Each track idler has two wheels, one on either end of a turning axle. I need the piece that clamps a wheel on: 2,400 a year.

Datum is the wheel's clamping face, a flat ring 92 mm across. On its other side the wheel rests against the bearing's inner ring with a boss 42 mm across. The 35 mm axle stands 12 mm proud of the datum and has an M16 thread, 28 mm deep. A 5 mm dowel sits in the axle's end, 13 mm off centre, and reaches 20 mm above the datum. It is there so that the clamping piece can't creep round and undo the bolt.

The bolt is an M16 × 35 with a 24 mm hexagon head, 10 mm high. A bought rubber plug for a 40 mm bore has to close over it; its spigot is a hollow ring, 9 mm long and 36 mm wide inside. On a side slope the track can push the wheel outward with 8 kN at its rim, 130 mm from the axis. It runs in mud and stones.

The clamp must press on the wheel and never on the axle. So the inner recess, 35.5 mm across, is 13 mm deep over the axle's 12 mm, and 1 mm stays free.

An outside diameter of 88 mm uses nearly all of the wheel's flat ring. The side load tips the wheel with 8 kN × 130 mm = 1.04 kNm. Cap and wheel tip together about the edge of the wheel's boss, so the lever is its 21 mm radius and not the cap's 44 mm; that asks for 50 kN, plus the 8 kN itself: 58 kN. An M16 bolt tightened to 400 MPa gives 157 × 400 = 63 kN, only 5 kN more, and a torque wrench can miss by a fifth. So the bolt must be tightened to 500 MPa: 157 × 500 = 78 kN, and still 63 kN if a fifth is missing. A fifth too much is 600 MPa, over the 580 MPa proof stress of class 8.8, so the bolt must be of class 10.9, which has 830 MPa.

Between the recesses is an 11 mm web with a 17.5 mm bolt hole and a 5.2 mm hole for the dowel. That leaves 23 mm of bolt in the thread. The outer recess is 40 mm wide and 12 deep, so the head lies 2 mm below the face and the plug fits.

All of this is round, so it is turned from S355 bar; only the dowel's hole is drilled. A 5 mm chamfer sheds stones.

The part in CadQuery (millimetres):

```python
"""Hub cap."""

import cadquery as cq

CLEAR = {3: 3.4, 4: 4.5, 5: 5.5, 6: 6.6, 8: 9, 10: 11, 12: 13.5, 16: 17.5, 20: 22}  # ISO 273 medium
WHEEL_GAP = 40
WHEEL_WEB = 12
IDLER_BEARING = (35, 72, 17)
DOWEL_R = 13
DOWEL_HOLE = 5.2
IDLER_AXLE_HALF = 64

bore, deep = IDLER_BEARING[0] / 2 + 0.25, IDLER_AXLE_HALF - WHEEL_GAP - WHEEL_WEB + 1

profile = [
    (bore + 0.5, 0),
    (44 - 0.5, 0),
    (44, 0.5),
    (44, 36 - 5),
    (44 - 5, 36),
    (20 + 1, 36),
    (20, 36 - 1),
    (20, 24),
    (CLEAR[16] / 2, 24),
    (CLEAR[16] / 2, deep),
    (bore, deep),
    (bore, 0.5),
]
part = cq.Workplane("XZ").polyline(profile).close().revolve(360, (0, 0), (0, 1))

dowel = cq.Workplane("XY").center(DOWEL_R, 0).circle(DOWEL_HOLE / 2).extrude(36)

result = part.cut(dowel)
```
